- Keeps the mast of a mounted plough from being pushed over backward.
- Datum: the front bolt, M16, through two mast plates 48.6 mm apart.
- The rear bolt, also M16, is 428 mm behind and 105 mm lower. There the free gap between spacer rings is also 48.6 mm.
- Both bolts work as pins and lie across the plough.
- It is pushed lengthwise with up to 12 kN.
- The toolbar's top is 47 mm below the rear bolt's axis and must not be touched.
- It must come off with spanners.
- Rain and soil; 300 a year.

This is a strut, so buckling and the pin holes matter most. A 50 × 6 mm flat would buckle at about 9.6 kN over the 441 mm between bolts. A square tube, 47.6 mm outside with a 4.76 mm wall, is far stiffer. It also fills the gap between the mast plates with 0.5 mm to spare each side.

Plain S235 is enough. The 12 kN presses on the hole walls with 12,000/(2 × 16 × 4.76) = 79 MPa, and the section through a hole sees under 20 MPa.

The holes are 16.27 mm, so the bolts have little slack when the load reverses. Both are drilled straight through.

The tube runs 36 mm past the front hole and 28 mm past the rear one, 505 mm in all. At the rear its lowest corner stays about 17 mm above the toolbar. Both ends are sawn square and left open.

The model, in OpenSCAD:

```openscad
// Brace, stood on end: the front bolt's hole is at the origin, and Z runs along the tube to the rear one.
//
// MAST_HOLE (front) and LUG_HOLE_Z (rear) are measured from the toolbar's axis.

$fn = 96;
eps = 0.01;

CLOSE_M16 = 16.27;
LUG_HOLE_Z = 98;
MAST_HOLE = [-428, 203];
BRACE = 47.625;
BRACE_WALL = 4.76;
BRACE_CORNER = 7;
BRACE_ENDS = [36, 28];
BRACE_RUN = [0, -MAST_HOLE[0], LUG_HOLE_Z - MAST_HOLE[1]];
BRACE_HOLES = [0, norm(BRACE_RUN)];
BRACE_SPAN = [-BRACE_ENDS[0], norm(BRACE_RUN) + BRACE_ENDS[1]];

module square_bar(side, corner, start, end) {
    translate([0, 0, start])
        linear_extrude(end - start)
            offset(r = corner)
                square(side - 2 * corner, center = true);
}

module square_tube(side, wall, corner, start, end) {
    difference() {
        square_bar(side, corner, start, end);
        square_bar(side - 2 * wall, corner - wall, start - eps, end + eps);
    }
}

module holes() {
    for (z = BRACE_HOLES)
        translate([0, 0, z])
            rotate([0, 90, 0])
                cylinder(h = 2 * BRACE, d = CLOSE_M16, center = true);
}

module brace() {
    difference() {
        square_tube(BRACE, BRACE_WALL, BRACE_CORNER, BRACE_SPAN[0], BRACE_SPAN[1]);
        holes();
    }
}

brace();
```
